This is a transverse frame in a ship's bow, just ahead of a thruster tunnel. One is needed.

Heights are from the base line, breadths from the centreline to the shell's inside: 0.80 m at the keel plate (20 mm up), 3.78 m from 2,000 to 2,300 mm, 3.00 m at 3,200 mm, 3.48 m under the deck at 7,985 mm. In plan the shell runs about 27° off fore-and-aft, narrowing forward; the frame's edges should meet it squarely.

Five stringers on each side, 200 wide and 15 thick, pass with their undersides at 3,900 mm and every 800 mm above. Two tunnel saddles, 700 mm off centre, and the motor seat on top of them butt on the aft face up to 1,650 mm.

Bow waves press on the shell with 40 kPa; the frame carries 2.34 m of the ship's length, which is 2.63 m along the slanting shell. People and cables pass through the frame above 2,200 mm, and bilge water along the keel.

A flat plate would meet this shell 27° out of square, a poor weld and a tilted support. So the frame is cut flat from 15 mm S355 and its two edges are knuckled forward in the rolls by 26.9°, at 150 mm inside radius. The bends start 2,450 mm off centre, so the middle stays flat. Below about 1.1 m the frame is narrower than that, and there its edges still meet the shell out of square.

Below, the plate is left solid to 2,150 mm, as a deep floor that takes the saddles. Above it a 4,700 × 5,335 mm opening with 400 mm corners passes people and cables, and leaves 500 mm under the deck.

Apart from the stringers' notches, the side legs are narrowest at 3,200 mm: about 585 mm. The wave presses square to the shell and gives 40 × 2.63 = 105 kN/m; over 5.34 m with fixed ends that is 250 kNm, or at most 292 MPa in the plate alone, under the steel's 355. At the notches the legs are narrower, but the moment is smaller too: the worst, at 4,700 mm, has 124 kNm on about 515 mm, or 187 MPa.

The wings are notched for the stringers. A notch 100 mm wide and 75 mm high at the keel lets the water through.

CAD program (build123d, mm):

```python
"""Tunnel frame 3, with x to port from the centreline, y up from the base line and z forward from its aft face. The hull that it is cut to has X forward, Y to port and Z up."""

import math
from functools import cache
from build123d import *

PORT, STARBOARD = 1, -1
SIDES = (PORT, STARBOARD)
CUT, KEEP = Mode.SUBTRACT, Mode.INTERSECT
FAR = 100000
WEB = 15
DECK = 15
CAP = 20
KEEL = 20
FIT = 0.1
HALF = 7400
BASE = KEEL
BILGE_Y, BILGE_Z = 1300, 1650  # the bottom rises straight from the edge of a flat keel to the chine
DEADRISE = math.atan2(BILGE_Z - BASE, HALF - BILGE_Y)
BOW_START, STEM = 57200, 78900
BOW_R = ((STEM - BOW_START) ** 2 + HALF ** 2) / (2 * HALF)
PAINT_LINE = 8500
SLOT_LOW = 8900
SLOT_HIGH = 10000
KNUCKLE = 11300
RIM = 12000
SLOT_CLEAR = 800
BULB, KNEE_Z = 500, 3200
STRAKES = {  # bottom z and how far the bow lies forward there, then the same at the top
    "forefoot": (BASE, -4500, 2000, BULB),
    "bulb": (2000, BULB, 2300, BULB),
    "shelf": (2300, BULB, KNEE_Z, -1000),
    "flare": (KNEE_Z, -1000, PAINT_LINE, 0),
    "band": (PAINT_LINE, 0, KNUCKLE, 0),
}
CHEEK_AFT, CHEEK_IN = 0.35, 0.4  # lean of the hood's cheeks, per mm of height
CHEEK_WAY, ROOF_WAY = (-CHEEK_AFT, -CHEEK_IN, 1), (-1.8, 0.23, 1)  # the straight lines of cheek and roof. Both rise from the knuckle, and they run into each other within 12 degrees
HOOD_PEAK = (72200, 15750)
STERN_Z, RUN_R, DUCKTAIL, DUCKTAIL_Z = 1700, 90000, 600, 2700
FRAME = 2080
STERN_BULKHEAD, BATTERY_BULKHEAD, STACK_FRAME, ROOM_WALL, AFT_BUTT, BOW_BUTT = (k * FRAME for k in (3, 5, 7, 8, 11, 27))
THRUSTER_BULKHEAD = 65520
WALL = 6350
MANHOLE, DOOR, TRANSIT = (600, 400), (1800, 700), 240
LONGITUDINAL = 200
BOW_STRINGERS = range(3900, 7200, 800)
TRAY_Y = 6880
SILL = 150
WING, KNUCKLE_R = 550, 150  # the bow frames' edges are knuckled forward, to stand square to the shell
BOX_H = 2591
ROW, CELL, SHORT_CELL, TIE, COFFERDAM, BAY_GAP = 2540, 8176, 6125, 273, 1065, 1090
TANK_TOP = 1700
LOWER_DECK = TANK_TOP + BOX_H
MAIN_DECK = 8000
GIRDERS = tuple(ROW * k for k in (-1.5, -0.5, 0.5, 1.5))
BOTTOM_LONGITUDINALS = tuple(side * ROW * k / 6 for k in (1, 5, 7, 11, 13, 15) for side in SIDES)
BOW_LONGITUDINALS = BOTTOM_LONGITUDINALS[:-2]
LIMBER = 150
HOLD_L = 2 * CELL + TIE
HOLD_END = STERN_BULKHEAD + 3 * HOLD_L + 2 * COFFERDAM
BAY_FORE = HOLD_END + BAY_GAP + SHORT_CELL
DOORS, DOOR_Z = {"stern bulkhead": (5600, -5600), "thruster bulkhead": (3900,)}, LOWER_DECK + SILL + DOOR[0] / 2
SHORE_INLET, SHORE_CABLE = (5600, -5300), (-4300, 6350)
HOLD_DISCHARGE = (4500, TRAY_Y)
POD_Y = 3200
TUNNELS, TUNNEL_Z, TUNNEL_PITCH = (68640, 71760), -150, 3120  # they lie half in the hull and half in a gondola under it, so that they stay deep when the ship is light
SADDLE_TOP = TUNNEL_Z + 1800
TANK_Y = 2700
TANK_HOSE = {"aft": STERN_BULKHEAD - WEB - 150, "bow": THRUSTER_BULKHEAD + 180}
ARMS = {"aft": (4900, -3700), "fore": (67500, 3050)}  # each lies folded across the ship; the fore one stands on the side of the quay, which it reaches over the top deck, down to 4.1 m above the keel
AFT_WINCH = (1700, 4300)
FORE_WINCH = (69400, 2300)
WINDLASS_CABLE = (73800, 545)
LEG_Y = (6735, 5300)
FORE_MAST_X = 69750
UNIT_Y, RISER_Y, LANE_Y, BOW_LANE_Y = 1700, 3600, 4100, 3150
UNIT_X = {k: k * FRAME + (720 if k * FRAME in (STERN_BULKHEAD, BATTERY_BULKHEAD, STACK_FRAME) else 480) for k in range(3, 11)}  # each stands at the aft end of its bay, and has 950 mm or more before its doors
PUMP = (1150, 400, 270)
PUMP_Y = 4000
SUCTION_Y = PUMP_Y
SUCTION_Z = TANK_TOP + PUMP[2]
DUCT_Z = 3300
VENTS = {"aft": [(UNIT_X[k] - 150, WALL + 280) for k in (5, 10)], "bow": [(59900, 5750), (65035, 5750)]}
SWITCH_ROOM = ("Motor inverter", "Auxiliary converter", "Transformer", "Switchboard", "Cooling skid", "Navigation rack", "Fire suppression skid")
FACING_AFT = BOW_RACKS_AFT, BOW_RACKS_FORE, TUNNEL_INVERTER_X = 61500, 64785, 64640  # in the bow these face the row behind them, across an aisle of 1000 mm or more
OUTFIT = {  # piece, x, y
    "aft tank top": [("Battery string", UNIT_X[k], side * UNIT_Y) for side in SIDES for k in range(5, 11)],
    "aft lower deck": [(piece, UNIT_X[k], side * UNIT_Y) for side in SIDES for k, piece in enumerate(SWITCH_ROOM, 3)] + [("Shore converter", UNIT_X[10], -UNIT_Y)],
    "bow tank top": [("Battery string", x, side * UNIT_Y) for side in SIDES for x in (59300, BOW_RACKS_AFT, 62880, BOW_RACKS_FORE)],
    "bow lower deck": [(piece, x, side * UNIT_Y) for side in SIDES for piece, x in (("Cooling skid", 58940), ("Switchboard", 60800), ("Auxiliary converter", 62880), ("Motor inverter", TUNNEL_INVERTER_X))],
}
BOX_EARS = 340
CONTROL_BOXES = {"stern bulkhead": [(POD_Y + 1500, 5600), (-POD_Y - 1500, 5600), (-2000, 9300)], "thruster bulkhead": [(2200, 5600), (-2200, 5600)], "bay end wall": [(1800, 9300)]}


def box_holes(wall):
    return [(y + side * BOX_EARS / 2, z) for y, z in CONTROL_BOXES[wall] for side in SIDES]


def transits(wall):
    """Where cables pass a deck (x, y), a bulkhead (y, z) or a side wall (x, z)."""
    risers = lambda deck: [(x, math.copysign(RISER_Y, y)) for _, x, y in OUTFIT[deck]]
    suctions = [(side * SUCTION_Y, SUCTION_Z) for side in SIDES]
    return {
        "aft tank top": [(UNIT_X[10] - 60, side * RISER_Y) for side in SIDES],
        "aft lower deck": risers("aft tank top"),
        "bow lower deck": risers("bow tank top") + [(x, side * y) for x, y in VENTS["bow"] for side in SIDES],
        "aft mooring deck": [ARMS["aft"], (STERN_BULKHEAD - 400, -2000), (AFT_WINCH[0] + 1200, 2500), (AFT_WINCH[0] + 1200, -2500), (3000, LEG_Y[0]), (3000, -LEG_Y[0]), SHORE_INLET,
                             *[(x, side * y) for x, y in (HOLD_DISCHARGE, (TANK_HOSE["aft"], TANK_Y)) for side in SIDES]],
        "bow mooring deck": [ARMS["fore"], (BAY_FORE + 400, 1800), (FORE_MAST_X, 0), (FORE_WINCH[0] - 1200, 1200), (FORE_WINCH[0] - 1200, -1200), *[(x, side * y) for x, y in ((TANK_HOSE["bow"], TANK_Y), WINDLASS_CABLE) for side in SIDES]],
        "stern bulkhead": [(side * y, 5600) for side in SIDES for y in (POD_Y, LANE_Y)] + [SHORE_CABLE],
        "thruster bulkhead": [(side * y, 5600) for side in SIDES for y in (900, BOW_LANE_Y)] + suctions,
        "bow battery wall": suctions,
        "centre wall": [(UNIT_X[k], 5600) for k in (6, 4)],
        "aft hold wall": [(UNIT_X[8], 6200), (UNIT_X[9], 6200)] + [(x, DUCT_Z) for x, _ in VENTS["aft"]],
        "midship bulkhead": [(side * PUMP_Y, 5600) for side in SIDES] + suctions,
    }.get(wall, [])


def between(x0=-FAR, x1=FAR, z0=-FAR, z1=FAR, y0=-FAR):
    return Solid.make_box(x1 - x0, FAR - y0, z1 - z0, Plane((x0, y0, z0)))


def plan_solid(z, shift, way):
    """The deck line at height z, drawn out along way."""
    with BuildPart() as body:
        with BuildSketch(Plane.XY.offset(z)):
            with BuildLine():
                Polyline((STEM + shift, 0), (-HALF, 0), (-HALF, HALF), (BOW_START + shift, HALF))
                TangentArc((BOW_START + shift, HALF), (STEM + shift, 0), tangent=(1, 0))
            make_face()
        extrude(amount=Vector(way).length, dir=way)
    return body.part


@cache
def envelope():
    """What bilge, stern and transom leave of the hull."""
    with BuildPart() as body:
        with BuildSketch(Plane.XZ):
            with BuildLine():
                Polyline((AFT_BUTT, BASE), (FAR, BASE), (FAR, 2 * RIM), (0, 2 * RIM), (0, DUCKTAIL_Z), (-DUCKTAIL, STERN_Z), (STERN_BULKHEAD, STERN_Z))
                RadiusArc((STERN_BULKHEAD, STERN_Z), (AFT_BUTT, BASE), -RUN_R)
            make_face()
        extrude(amount=2 * HALF, both=True)
        with BuildSketch(Plane.YZ):
            Polygon((BILGE_Y, BASE), (BILGE_Y, -BILGE_Z), (3 * HALF, -BILGE_Z), (3 * HALF, BILGE_Z), (HALF, BILGE_Z), align=None)
        extrude(amount=2 * FAR, both=True, mode=CUT)
    return body.part


@cache
def strake_solid(name):
    z0, shift0, z1, shift1 = STRAKES[name]
    return plan_solid(z0, shift0, (shift1 - shift0, 0, z1 - z0)) & envelope()


@cache
def hood_solids():
    """Cheek and roof. Both are drawn out from the deck line's circle, so they meet in a plane through its centre."""
    centre, apart = Vector(BOW_START, HALF - BOW_R, KNUCKLE), Vector(CHEEK_WAY) - Vector(ROOF_WAY)
    seam = Plane(centre, z_dir=(Vector(CHEEK_WAY) + Vector(ROOF_WAY)).cross(apart.cross(Vector(0, 0, 1))))
    rise = HOOD_PEAK[1] + CAP - KNUCKLE
    with BuildPart() as cheek:
        add(plan_solid(KNUCKLE, 0, Vector(CHEEK_WAY) * rise))
        split(bisect_by=seam, keep=Keep.BOTTOM)
        add(between(x0=0, y0=0), mode=KEEP)
    with BuildPart() as roof:
        with BuildSketch(Plane(centre)):
            Circle(BOW_R)
        extrude(amount=Vector(ROOF_WAY).length * rise, dir=ROOF_WAY)
        split(bisect_by=seam)
        add(between(x0=0, y0=0), mode=KEEP)
    return cheek.part, roof.part


@cache
def half_hull():
    return Part() + [strake_solid(name) for name in STRAKES] + hood_solids()


def whole(half, plane):
    """The section of both halves, as a sketch."""
    with BuildSketch() as section:
        add(half)
        mirror(about=plane)
    return section.sketch


@cache
def station(x):
    """The hull's section at x, in y and z."""
    plane = Plane.YZ.offset(x)
    return whole([plane.to_local_coords(f) for f in (Face.make_rect(FAR, FAR, plane) & half_hull()).faces()], Plane.YZ)


def frame_section(x):
    """The section that a frame ending at x fills: that of its narrower face."""
    return station(x + 3 * FIT if x > BOW_BUTT else x - WEB - 3 * FIT if x < AFT_BUTT else AFT_BUTT + FRAME)


def bottom_at(y):
    """The height at which an upright bar or girder at y stands on the bottom."""
    return BASE + max(0, abs(y) + WEB / 2 - BILGE_Y) * math.tan(DEADRISE)


def half_breadth(x, z):
    return (station(x) & Edge.make_line((0, z, 0), (FAR, z, 0))).bounding_box().max.X


def cant(x, y, shift=0):
    """The angle from athwartships at which a plate through x, y meets the bow squarely."""
    return math.degrees(math.atan2(x - BOW_START - shift, y - HALF + BOW_R))


def cant_section(place):
    """The section that a canted plate fills; place: the plate's, with its aft face at z = 0."""
    plane = Plane(Pos(X=3 * FIT) * place * Pos(Z=WEB))
    return Sketch([plane.to_local_coords(f) for f in (Face.make_rect(FAR, FAR, plane) & half_hull()).faces()])


def area(u0, u1, v0, v1, mode=Mode.ADD, r=0):
    with Locations(((u0 + u1) / 2, (v0 + v1) / 2)):
        RectangleRounded(abs(u1 - u0), abs(v1 - v0), r, mode=mode) if r else Rectangle(abs(u1 - u0), abs(v1 - v0), mode=mode)


def ovals(points, size=MANHOLE):
    with Locations(*points):
        SlotOverall(*size, rotation=90, mode=CUT)


def rounds(points, d):
    with Locations(*points):
        Circle(d / 2, mode=CUT)


def slots(places, v0, v1):
    for u in places:
        area(u - WEB / 2 - FIT, u + WEB / 2 + FIT, v0, v1, CUT)


def notches(heights, u0, u1):
    """For level plates and bars, whose undersides are at these heights."""
    for v in heights:
        area(u0, u1, v - FIT, v + WEB + FIT, CUT)


def bow_longitudinals(x):
    """The outermost end at the thruster bulkhead, where others begin in the girders' lines; the rest end at the first tunnel frame."""
    return () if x > TUNNEL_FRAMES[0] else BOW_LONGITUDINALS[:-2] + GIRDERS if x > THRUSTER_BULKHEAD else BOW_LONGITUDINALS


def bottom_notches(bars, section):
    for y in bars:
        slots([y], 0, max(section.bounding_box().min.Y, bottom_at(y)) + LONGITUDINAL)


def door_holes(wall):
    for y in DOORS.get(wall, ()):
        ovals([(y, DOOR_Z)], DOOR)


UNDER_MAIN = MAIN_DECK - DECK


def knuckle(x, z0, wing=WING):
    """Where the knuckle of a bow frame that starts at z0 begins, its angle, and the wing's place in the frame."""
    y = round(half_breadth(x, max(z0, KNEE_Z)) - wing, -1)
    angle = math.floor(10 * cant(x, y + KNUCKLE_R, BULB if z0 < KNEE_Z else 0)) / 10
    return y, angle, Pos(y, 0, WEB + KNUCKLE_R) * Rot(0, -angle, 0) * Pos(Z=-WEB - KNUCKLE_R)


TUNNEL_FRAMES = (TUNNELS[0] - TUNNEL_PITCH / 2, TUNNELS[0] + TUNNEL_PITCH / 2, TUNNELS[1] + TUNNEL_PITCH / 2)
ROOM = (SADDLE_TOP + 500, UNDER_MAIN - 500)


def across(x, y=0, z=0, side=PORT, t=WEB):
    """A transverse plate with its fore face at x; to starboard it is turned round."""
    return Plane((x - t if side == PORT else x, side * y, z), x_dir=(0, side, 0), z_dir=(side, 0, 0)).location


def heading(place, local=(0, 0, 1)):
    return (place * Pos(local)).position - place.position


x = TUNNEL_FRAMES[2]
z0 = 0
z1 = UNDER_MAIN
opening = ROOM
name = None
slot = False

in_hood = z0 == MAIN_DECK
y, angle, place = knuckle(x, SLOT_LOW, SLOT_CLEAR) if in_hood else knuckle(x, z0, min(WING, half_breadth(x, KNEE_Z) / 2))
with BuildSketch() as wing:
    add(cant_section(across(x) * place))
    if z0 == 0:  # on the rising bottom its aft face is the narrower
        add(cant_section(across(x) * place * Pos(Z=-WEB)), mode=KEEP)
    area(0, HALF, SLOT_HIGH if in_hood else z0, z1, KEEP)
    for z in BOW_STRINGERS:
        if z0 < z < z1:  # in a bulkhead the notch is welded shut
            edge = (cant_section(across(x) * place) & Edge.make_line((0, z, 0), (FAR, z, 0))).bounding_box().max.X
            notches([z + FIT], edge - LONGITUDINAL - 10, HALF)
root = wing.edges().sort_by(Axis.X)[0].bounding_box()
with BuildPart() as plate:
    extrude(place * wing.sketch, amount=WEB, dir=heading(place))
    with BuildSketch(Plane((y, 0, 0), x_dir=(0, 1, 0), z_dir=(1, 0, 0))):
        area(root.min.Y, root.max.Y, 0, WEB)
    revolve(axis=Axis((y, 0, WEB + KNUCKLE_R), (0, -1, 0)), revolution_arc=angle)
    mirror(about=Plane.YZ)
    with BuildSketch():
        add(frame_section(x))
        area(-y, y, z0, z1, KEEP)
        if opening:
            post = 500 if in_hood else 100
            area(post - y, y - post, *opening, CUT, min(400, y - post - 1))
        if name:
            rounds(transits(name), TRANSIT)
            rounds(box_holes(name), 12)
            door_holes(name)
        if z0 == 0:
            bottom_notches(bow_longitudinals(x), frame_section(x))
        if x in TUNNEL_FRAMES and not in_hood:
            ovals([(0, BASE)], (LIMBER, LIMBER - 50))
        if slot:
            slots([0], (z0 + z1) / 2, z1 + 1)
            rounds(transits("bow battery wall"), TRANSIT)
    extrude(amount=WEB, dir=(0, 0, 1))

result = plate.part
```
